- Covers two depth cameras in the nose of a serving robot, and keeps spills off them.
- Datum: the floor below the middle of the wheel axle; y rearward, z up.
- Cameras: window centres at x ±62.5, y -205, z 255.5. They look 35 degrees up and 25 degrees outward, rolled 5 degrees. Each needs a clear opening of 66 x 12 mm. Behind it the camera's sealed face presses a foam ring, 72 x 18 mm outside, on the inside of the pod's wall.
- Posts: M4, tops at x ±62, y -125, z 263. Legs of a shelf press down above them at z 267.
- Nose opening in plan: corners at x ±30, y -230.5 and x ±109, y -194, then widening in a straight line toward x ±111, y -40.
- A cover's foam strip, 8 mm wide, lands along y -89 at z 251.
- Two microphone ports face forward at x ±15, z 222. Cables leave to the rear.
- 3,000 a year.

The cameras' directions set the shape. The front is a shallow wedge whose sides turn out by 25 degrees, and its upper edge is bevelled so that each window lies square to its camera. I mould it in ABS with a 2.5 mm wall, opening upward. The windows lie across that direction, so each gets a slide; the two 3 mm microphone ports are drilled. Each slide draws along its camera's axis, which leaves the full 66 x 12 mm clear. Drawn straight forward, 42 degrees off the axes, the slides would leave only about 64.5 x 10.5 mm clear through the wall, 1.5 mm short both ways. Since they climb by 35 degrees as they draw, the mould's upper half carries them, and they are pulled before it opens.

A rim 1.2 mm high surrounds each window and turns aside liquid that runs down the bevel. Behind the roof a level ledge at z 251 gives the foam strip a flat landing across the pod's full width. The wall below the ledge is open for the cables.

At the posts the roof is thickened to 4 mm, which fills the space between post and shelf leg. One screw can then clamp leg, pod and post together. The holes are 5.2 mm for M4, so the pod can settle in the nose opening.

The part in build123d (millimetres):

```python
"""Sensor pod."""

import math
from functools import cache
from build123d import *

SIDES = (1, -1)  # right and left, as seen from the front
WALL = 3  # only sets how long the drilled holes are cut
HEAD_WALL = 2.5  # the pod's wall
SHELL_HOLE = 5.2  # M4 with room for the shells to grow


def sin(degrees):
    return math.sin(math.radians(degrees))


def cos(degrees):
    return math.cos(math.radians(degrees))


def tan(degrees):
    return math.tan(math.radians(degrees))


TOP_Z = 251
POD = [(30, -229), (108, -193), (106, -95)]  # right half of the sensor pod's plan, at the foot of its bevel
POD_Z = (203, 244, 267)  # rim, foot of the bevel, top
CAMERA_TILT, CAMERA_ROLL = 35, 5
CAMERA_WINDOW = (66, 12)
CAMERA_BEZEL = dict(high=1.2, land=1.4, rim=1.6)
POD_LEDGE = dict(half=108.8, front=-112, back=-83.6)  # level with the nose, under the cover's seal
POD_POSTS, POD_SEAT = [(s * 62, -125) for s in SIDES], POD_Z[2] - 4


def block(x=(-600, 600), y=(-600, 1600), z=(-600, 1600)):
    return Solid.make_box(x[1] - x[0], y[1] - y[0], z[1] - z[0], Plane((x[0], y[0], z[0])))


def prism(points, plane, start, end):
    """A polygon of that plane, drawn out along its normal."""
    return Solid.extrude(Face(plane.offset(start) * Wire.make_polygon([(*p, 0) for p in points])), plane.z_dir * (end - start))


def cone(d, height, at, way, draft=1.0):
    """A boss or core pin, d across at its tip, that grows from there along way."""
    return Solid.make_cone(d / 2, d / 2 + height * tan(draft), height, Plane(at, z_dir=way))


def rounded(points, z=0):
    """A closed outline through (x, y) or (x, y, corner radius)."""
    corners = []
    for before, here, after in zip(points[-1:] + points[:-1], points, points[1:] + points[:1]):
        p = Vector(*here[:2], z)
        a, b = ((Vector(*q[:2], z) - p).normalized() for q in (before, after))
        r, half = (here[2] if len(here) > 2 else 0), a.get_angle(b) / 2
        corners.append([p + a * r / tan(half), p + (a + b).normalized() * (r / sin(half) - r), p + b * r / tan(half)] if r else [p])
    edges = []
    for here, after in zip(corners, corners[1:] + corners[:1]):
        if len(here) > 1:
            edges.append(Edge.make_three_point_arc(*here))
        if (after[0] - here[-1]).length > 1e-6:
            edges.append(Edge.make_line(here[-1], after[0]))
    return Wire(edges)


def both_sides(half):
    """The whole of an outline whose right half is given."""
    return half + [(-p[0], *p[1:]) for p in reversed(half)]


def oval(length, width, z=0):
    return rounded([(a * length / 2, b * width / 2, width / 2) for a, b in ((1, -1), (1, 1), (-1, 1), (-1, -1))], z)


def pod_plan(z, inset, wall=0):
    (x0, y0), (x1, y1), (x2, y2) = POD
    yaw = math.degrees(math.atan2(y1 - y0, x1 - x0))
    half = [(x0 - inset * tan(yaw / 2), y0 + inset, 14), (x1 - inset, y1 + inset * tan(45 - yaw / 2), 8 - wall), (x2 - inset, y2 - inset, 6)]
    return rounded(both_sides(half), z)


def camera_plane(side):
    """The middle of a depth camera's window, on the pod's bevel; z is the way it looks."""
    (x0, y0), (x1, y1), _ = POD
    along = Vector(x1 - x0, y1 - y0).normalized()
    out = Vector(along.Y, -along.X)
    rise = (POD_Z[2] - POD_Z[1]) / 2
    at = Vector(x0, y0, POD_Z[1] + rise) + along * 39.5 - out * rise * tan(CAMERA_TILT)
    look = out * cos(CAMERA_TILT) + Vector(0, 0, sin(CAMERA_TILT))
    return Plane((side * at.X, at.Y, at.Z), (along.X, side * along.Y, 0), (side * look.X, look.Y, look.Z))


def camera_place(side):
    return camera_plane(side).location * Rot(0, 0, side * CAMERA_ROLL)


def moulding(skin, hollows, drilled=()):
    with BuildPart() as shell:
        add(skin)
        for hollow in hollows:
            add(hollow, mode=Mode.SUBTRACT)
        for at, way, d in drilled:
            with Locations(Plane(at, z_dir=way)):
                Cylinder(d / 2, 2 * WALL + 2, mode=Mode.SUBTRACT)
    return shell.part


def pod_windows():
    """Formed by two slides that draw along the cameras' axes; they are narrowest at the wall's inner face."""
    length, width = CAMERA_WINDOW
    mouth = lambda side, k: camera_place(side) * oval(length + k / 20, width + k / 20, k - HEAD_WALL)
    return [Solid.make_loft([mouth(side, k) for k in (-0.3, 110)]) for side in SIDES]


def camera_bezel():
    """The raised rim round a camera's window; its flanks lean so that they leave the mould upward."""
    (length, width), high, land, lean = CAMERA_WINDOW, CAMERA_BEZEL["high"], CAMERA_BEZEL["land"], 0.8
    outline = lambda z, grow, uphill: Pos(0, uphill) * oval(length + 2 * grow, width + 2 * grow, z)
    top, deep = land + lean * high + CAMERA_BEZEL["rim"], high + 1
    bezel = Solid.make_loft([outline(high, top, lean * high), outline(high - deep, top + lean * deep, lean * (high - deep))])
    return bezel.cut(Solid.make_loft([outline(z, land + lean * z, lean * z) for z in (-0.2, 2)]))


@cache
def pod_form():
    low, knee, top = POD_Z
    bevel = (top - knee) * tan(CAMERA_TILT)
    skin = Solid.make_loft([pod_plan(low - 1, -1), pod_plan(knee, 0), pod_plan(top, bevel)], ruled=True)
    t = HEAD_WALL
    room = Solid.make_loft([pod_plan(low - 2, t - 1, t), pod_plan(knee - t * tan(CAMERA_TILT / 2), t, t), pod_plan(top - t, bevel + t * tan(45 - CAMERA_TILT / 2), t)], ruled=True)
    p = POD_LEDGE
    ledge = lambda z, k: rounded(both_sides([(p["half"] - k, p["front"] + k, 4 - k), (p["half"] - k, p["back"] - k, 4 - k)]), z)
    skin = skin.fuse(Solid.make_loft([ledge(low - 1, -0.7), ledge(TOP_Z, 0)]), *[camera_place(s) * camera_bezel() for s in SIDES])
    room = room.fuse(Solid.make_loft([ledge(low - 2, t - 0.7), ledge(TOP_Z - t, t)]))
    holes = []
    for x, y in POD_POSTS:
        room = room.cut(cone(12, 3, (x, y, POD_SEAT), (0, 0, 1), 2))
        holes.append(cone(SHELL_HOLE, 6, (x, y, top + 1), (0, 0, -1)))
    cable_way = prism(both_sides([(96, low - 3), (92, 238)]), Plane.XZ, 76, 90)
    return skin, [room, block(z=(100, low)), cable_way, Compound(holes)]


POD_HOLES = [((s * 15, POD[0][1] - 0.6, 222), (0, 1, 0), 3) for s in SIDES]  # microphone ports

skin, hollows = pod_form()

result = moulding(skin, hollows + pod_windows(), POD_HOLES)
```
